In this fan motor the rotor turns round the outside of the stator. Your part holds the stator and both bearings on one axis, with an air gap of only 0.4 mm.

The datum is the floor of a recess in the fan's motor plate, 77 mm across at its floor, 80 mm at its mouth and 3 mm deep, with four M4 clearance holes on a 58 mm circle. From there into the motor:
- 608 bearings, 22 x 7 mm, at 4 to 11 and 55 to 62 mm. The first takes 30 N of thrust; the second floats on a wave spring 1.2 mm high.
- Stator iron, bore 26.97 mm, at 25 to 59 mm.
- End turns, up to 12.5 mm from the datum, round an insulating collar of 30.6 mm bore that reaches up to 10.5 mm from it.
- The rotor's rim, 92 mm across, ends at 20 mm; its cage ring, 84.8 mm across, at 14 mm.

The cable's grommet needs an 8 mm hole in a 1.5 mm panel, 30 mm off the axis and nearly midway between two of the screws, where the plate has a window. Add an M4 thread for the earth lug. Expect 0.22 N·m, 55 W of motor heat and slightly dusty air. Yearly need: 20,000.

Two things decide this part: the 0.4 mm air gap and the heat. I die cast it in A380, so that heat runs from the stator through a 4 mm tube wall into the plate. The stator's seat, 27.00 mm, and both bearing seats, 22.02 mm, are then turned in one chucking. Any offset between them would come straight out of the air gap.

The stator is pressed on against a shoulder. Over its last 10 mm the tube is only 26.6 mm across, so the press fit can't squeeze the seat in which the second bearing must float.

A skirt of 92 mm starts 1 mm from the rotor's rim and overlaps the cage ring by 5 mm, with about 1.3 mm between them. This labyrinth hinders dust without touching.

The disc is 3 mm thick, too little for an M4 thread, so bosses give the four motor screws 9 mm. The earth screw has its own boss. Round the cable's hole the disc is thinned to 1.5 mm for the grommet.

CAD program (build123d, mm):

```python
"""Stator flange. The brief's datum is at z = 113, and z falls from there into the motor."""

from functools import cache
from math import radians, tan
from build123d import *

DRAFT = 1
THROAT_Z = 110
PLATE_R = 39.5
PLATE_Z = 113
MOTOR_SCREW_R = 29
MOTOR_SCREW_ANGLE = 25
MOTOR_R, SKIRT_Z, BOSS_Z, SEAT_R, SHOULDER_R, TUBE_BORE = 46, 94, 104, 13.5, 14.75, 9.5
BEARING_D = 22
BEARING_W = 7
LOWER_BEARING_Z, UPPER_BEARING_Z, WAVE_H = 51, 102, 1.2
STACK_Z = 54
STACK_L = 34
STACK_END = STACK_Z + STACK_L
GROMMET_AT, GROMMET_HOLE, GROMMET_T = (27, -12.5), 8, 1.5
EARTH_AT = (9, 27)
EARTH_Z = 108
BEARING_PLAY = 0.02
KNURL_Z = (62, 84)  # ends of the knurl, which isn't drawn; below the first the tube is thinner, so that the stator can't squeeze the floating bearing's seat


def outline(points, mode=Mode.ADD):
    """A polygon that faces the way of its sketch."""
    points = list(points)
    area = sum(a[0] * b[1] - a[1] * b[0] for a, b in zip(points, points[1:] + points[:1]))
    return Polygon(*(points if area > 0 else points[::-1]), align=None, mode=mode)


def round_part(points):
    """A solid turned about z from (radius, z) points."""
    with BuildPart() as part:
        with BuildSketch(Plane.XZ):
            outline(points)
        revolve(axis=Axis.Z)
    return part.part


def pin(d, z0, z1, draft=DRAFT):
    """A round boss or core pin of that diameter at z0, which narrows toward z1."""
    return round_part([(0, z0), (d / 2, z0), (d / 2 - abs(z1 - z0) * tan(radians(draft)), z1), (0, z1)])


MOTOR_SCREWS = [Rot(0, 0, MOTOR_SCREW_ANGLE + 90 * k) * Pos(MOTOR_SCREW_R, 0) for k in range(4)]


@cache
def make_stator_flange(stock=0):
    """With stock: the casting, drafted and without its tapped holes."""
    r, s, lean = BEARING_D / 2, stock, 0.9 * stock
    lower, waist = LOWER_BEARING_Z + BEARING_W + WAVE_H, STACK_END
    if stock:
        bore = [(r - s + 0.1, PLATE_Z + s), (r - s - 0.2, UPPER_BEARING_Z + s), (TUBE_BORE - s + 0.1, UPPER_BEARING_Z + s), (TUBE_BORE - s - 0.4, waist - 5), (TUBE_BORE - s + 0.1, lower - s), (r - s - 0.2, lower - s), (r - s + 0.1, LOWER_BEARING_Z - s)]
        nose = [(SEAT_R + s - 0.1, LOWER_BEARING_Z - s)]
    else:
        seat = r + BEARING_PLAY / 2
        bore = [(seat + 0.4, PLATE_Z), (seat, PLATE_Z - 0.4), (seat, UPPER_BEARING_Z), (TUBE_BORE, UPPER_BEARING_Z), (TUBE_BORE, lower), (seat, lower), (seat, LOWER_BEARING_Z + 0.4), (seat + 0.4, LOWER_BEARING_Z)]
        nose = [(SEAT_R - 0.2, LOWER_BEARING_Z), (SEAT_R - 0.2, KNURL_Z[0] - 1), (SEAT_R, KNURL_Z[0])]
    under, shoulder = PLATE_Z - 3, THROAT_Z - 1
    with BuildPart() as flange:
        add(round_part(bore + nose + [
            (SEAT_R + s + lean, STACK_END - s), (SHOULDER_R, STACK_END - s), (SHOULDER_R + 0.4, under - 1.5), (SHOULDER_R + 1.9, under),
            (PLATE_R - 3.5, under), (PLATE_R - 2, shoulder - 2.5), (MOTOR_R - 2.8, shoulder - 2.5), (MOTOR_R - 2.5, SKIRT_Z),
            (MOTOR_R + s, SKIRT_Z), (MOTOR_R + 0.4 * s, shoulder), (PLATE_R + 0.3, shoulder), (PLATE_R - 1.7 - 0.5 * s, PLATE_Z + s)]))
        with Locations(*MOTOR_SCREWS):
            add(pin(9, under + 1, BOSS_Z, 3))
        with Locations(EARTH_AT):
            add(pin(10, under + 1, EARTH_Z - s, 3))
        with Locations(GROMMET_AT):
            add([pin(13, under - 1, PLATE_Z - GROMMET_T, 3), pin(GROMMET_HOLE, PLATE_Z - GROMMET_T, PLATE_Z + 1, 0)], mode=Mode.SUBTRACT)
        if not stock:
            with Locations(*MOTOR_SCREWS, Pos(*EARTH_AT)):
                Cylinder(2, 4 * PLATE_Z, mode=Mode.SUBTRACT)  # M4
    return flange.part


result = make_stator_flange()
```
